An 86 kg battery module is lowered by four people onto an identical housing and must find its place one way round only. Four pins under it do this; design the two rear ones.

Each screws up into an M12 weld nut DIN 929, 10 mm high, inside the upper module. Below the nut's face lie 4.5 mm of steel with a 14.8 mm hole, through which the pin goes in and comes out at the underside. The nut's centring ring stands up to 1.4 mm down into this hole. The pin then enters an 11.8 mm hole in the lower module's 1.5 mm top flange. The front holes there are 14.8 mm, for 13.8 mm pins.

The pins only locate; the housings carry the weight. While the module is being set down, one carrier's share, 210 N, may push sideways on a pin's tip. The pins are fitted from below with a plain screwdriver. Dry room; 20,000 a year.

The pin has to be thinner than its own thread: an 11.8 mm hole calls for 10.8 mm, to leave 0.5 mm all round. But a 10.8 mm shoulder is narrower than the thread of an M12 nut and would find no face to seat on. A collar of 13.8 mm therefore seats on the nut, on the end of its centring ring. The collar is 2.5 mm long: with the ring's 1.4 mm it ends 3.9 mm below the nut's face, 0.6 mm inside the steel. A collar of 4 mm would suit a nut without a ring; on this one it would end 5.4 mm below the face, 0.9 mm out of the steel, and the module would stand on its rear pins instead of on the housing.

From there the nose reaches up to 14.9 mm below the module. Its last 6 mm taper to 5.8 mm, so it finds the hole while still well off centre. If the module is turned round, the 13.8 mm front pins meet the 11.8 mm holes and it cannot sit down.

The shank is weakest at the 9.8 mm relief under the thread, at most 20 mm from the tip: 210 x 20 / 92 = 45 N/mm2. Soft C10C steel bears that easily. It suits cold heading, with the thread rolled and the part zinc-plated. A slot in the tip, 2 mm wide and 2.5 mm deep, takes the screwdriver.

The part in FreeCAD (millimetres):

```python
"""Key pin."""

import FreeCAD as App
import Part
from FreeCAD import Vector

FOOT_M = 12
FOOT_RUN_OUT = 2
PIN_D = 13.8
PIN_L = 18
PIN_THREAD = 13
PIN_RELIEF = 9.8
PIN_SLOT = (2, 2.5)
KEY_D = 10.8
KEY_COLLAR = 2.5  # below the nut's centring ring, up to 1.4 high, it stays inside the 4.5 of steel


def pin_nose(d):
    """Half section of a pin below its shoulder. A thin nose starts under a collar that ends inside the upper module's hole."""
    collar = [(d / 2, -KEY_COLLAR), (PIN_D / 2, -KEY_COLLAR)] if d < PIN_D else []
    return [(0, -PIN_L), (d / 2 - 2.5, -PIN_L), (d / 2, 6 - PIN_L), *collar, (PIN_D / 2, 0)]


def stem_thread(shoulder, length, neck):
    """Half section of a thread M12, which a plain neck of that radius parts from its shoulder."""
    m, start, tip = FOOT_M / 2, shoulder + FOOT_RUN_OUT, shoulder + length
    return [(neck, shoulder), (neck, start), (m, start), (m, tip - 1.2), (m - 1.2, tip), (0, tip)]


d = KEY_D

points = [Vector(x, 0, z) for x, z in pin_nose(d) + stem_thread(0, PIN_THREAD, PIN_RELIEF / 2)]
profile = Part.Face(Part.makePolygon(points + points[:1]))
pin = profile.revolve(Vector(0, 0, 0), Vector(0, 0, 1), 360)

width, depth = PIN_SLOT
slot = Part.makeBox(PIN_D, width, depth, Vector(-PIN_D / 2, -width / 2, -PIN_L))  # screwdriver slot
pin = pin.cut(slot)

result = pin
Part.show(result)
```
